Please design a bracket to hang a slotted light switch under the drive plate of a fraction collector.

The plate's underside is zero; depths go down. Radii are from the spindle's axis. Two M3 x 8 screws come down through the 3 mm plate, 40 mm from the spindle. They are 9 mm apart, on a line square to the radius.

The switch is 25.4 x 7 mm with two screw holes 19 mm apart. It stands upright with its back 36 mm from the spindle and its slot toward it. A pin on the spindle passes the slot's middle at a depth of 41.25 mm. M3 x 8 screws go through the switch's 3 mm flange.

The floor is 62.8 mm down. There is no load beyond the switch and its lead, but the switch must not shift when its lead is pulled in assembly. Dry, indoors; 600 a year.

A bent sheet bracket would do, but a length of flat bar needs no bending and has enough thickness for every thread. I saw 56 mm from 8 x 16 mm aluminium bar and tap it in a jig.

With the screws at a radius of 40 mm, an 8 mm bar puts its inner face at exactly 36 mm, where the switch's back must be. The 16 mm width leaves 2 mm beside each of the two upper threads, 9 mm apart. They are 8 mm deep, and the screws enter 5 mm.

The switch's two M3 threads go right through the 8 mm thickness, at depths of 31.75 and 50.75 mm, so the slot's middle meets the pin at 41.25. The bar ends 5.25 mm below the lower thread's axis and 6.8 mm above the floor. Two screws at each joint stop bar and switch from turning when the lead is pulled.

CAD program (build123d, mm):

```python
"""Index bar. It hangs under the drive plate and holds the index switch.

z points up, and the plate's underside is at z = 72, so a depth d lies at z = 72 - d.
x points away from the spindle; x = 0 is the bar's middle, 40 mm from the spindle's axis.
"""

import math
from build123d import *

PLATE_Z = 72
HOUSING_TAP = 8
SPINDLE_FOOT = 27
SENSOR_HOLES = 19
INDEX_BAR = (8, 16)
INDEX_FOOT = 16
INDEX_SCREWS = 9
INDEX_COLLAR_L = 7.5
THREAD = {1.6: 0.35, 2: 0.4, 2.5: 0.45, 3: 0.5, 4: 0.7, 5: 0.8}  # ISO metric coarse
UP = (Align.CENTER, Align.CENTER, Align.MIN)


def tan(angle):
    return math.tan(math.radians(angle))


INDEX_Z = SPINDLE_FOOT + INDEX_COLLAR_L / 2


def half_section(points):
    return Face(Wire.make_polygon([(r, 0, z) for r, z in points]))


def tap_depth(d, depth):
    return depth + 3 * THREAD[d]


def tapped(d, depth):
    """A blind tapped hole down from z = 0, with the tap drill's run-on and point."""
    core, end = (d - THREAD[d]) / 2, -tap_depth(d, depth)
    return Solid.revolve(half_section([(0, 0), (d / 2, 0), (d / 2, -depth), (core, -depth), (core, end), (0, end - core / tan(59))]), 360, Axis.Z)


with BuildPart() as bar:
    with Locations((0, 0, INDEX_FOOT)):
        Box(*INDEX_BAR, PLATE_Z - INDEX_FOOT, align=UP)
    with Locations(*[(0, s * INDEX_SCREWS / 2, PLATE_Z) for s in (-1, 1)]):
        add(tapped(3, HOUSING_TAP), mode=Mode.SUBTRACT)
    with Locations(*[Pos(0, 0, INDEX_Z + s * SENSOR_HOLES / 2) * Rot(0, 90, 0) for s in (-1, 1)]):
        Cylinder(1.5, INDEX_BAR[0], mode=Mode.SUBTRACT)

result = bar.part
```
